A spark guard has to be carried behind the arm of a grinder stand, and set by hand to suit the disc. This part links the two. Distances run backwards from the rear face of the arm's lug.

- Lug: 13 mm long, with a 6.3 mm hole. An M5 screw in it presses on the part from the side.
- Guard: a hub 30 mm long between 88 and 118 mm, with a bore tapering from 6.9 to 6.3 mm. Its axis is parallel to the lug's, 10 mm to one side. It is clamped between two washers of 1.6 mm, an M6 nut in front and an M6 lock nut, 7 mm high, behind.
- The guard must turn about the lug and draw back 50 mm from there with the lug still filled.
- A 20 N knock on the guard, up to 175 mm from its hub, must not bend it.
- Grinding dust, damp sheds. We need 20,000 a year.

A bent round bar does the whole job: it slides and turns in the lug, and its end can take the nuts. The lug's hole and the M6 nuts both point to 6 mm diameter.

A knock along its axis is worst: 20 N × 175 mm = 3.5 N m, or about 320 MPa in the M6 thread's 4.8 mm core. Bolt steel 23MnB4 should take that, to be tested, and is ductile enough to thread and bend. Zinc plating protects it.

Behind the lug it needs 118 mm to the hub's end plus 8.6 mm for washer and lock nut. In front it needs 50 mm of draw plus the lug's 13 mm. A length of 192 mm covers both.

The 10 mm offset is made by two 30° bends of 10 mm radius, starting 73 mm from the plain end, so they stay out of the lug. After them over 95 mm is straight, which leaves room for the M6 thread.

The part in CadQuery (millimetres):

```python
"""Guard rod. It runs along z from its plain end, and is cranked toward +y."""

from math import cos, radians, sin, tan
import cadquery as cq

ROD_D = 6
ROD_L = 192
CRANK = 10
CRANK_AT = 73
CRANK_ANGLE = 30
CRANK_R = 10

# sideways and lengthwise travel of each bend
bend_y = CRANK_R * (1 - cos(radians(CRANK_ANGLE)))
bend_z = CRANK_R * sin(radians(CRANK_ANGLE))
slant_y = CRANK - 2 * bend_y

path = (
    cq.Workplane("YZ")
    .lineTo(0, CRANK_AT)
    .tangentArcPoint((bend_y, bend_z), relative=True)
    .line(slant_y, slant_y / tan(radians(CRANK_ANGLE)))
    .tangentArcPoint((bend_y, bend_z), relative=True)
    .lineTo(CRANK, ROD_L)
)

rod = cq.Workplane("XY").circle(ROD_D / 2).sweep(path)
rod = rod.faces("<Z or >Z").edges().chamfer(0.5)

result = rod
```
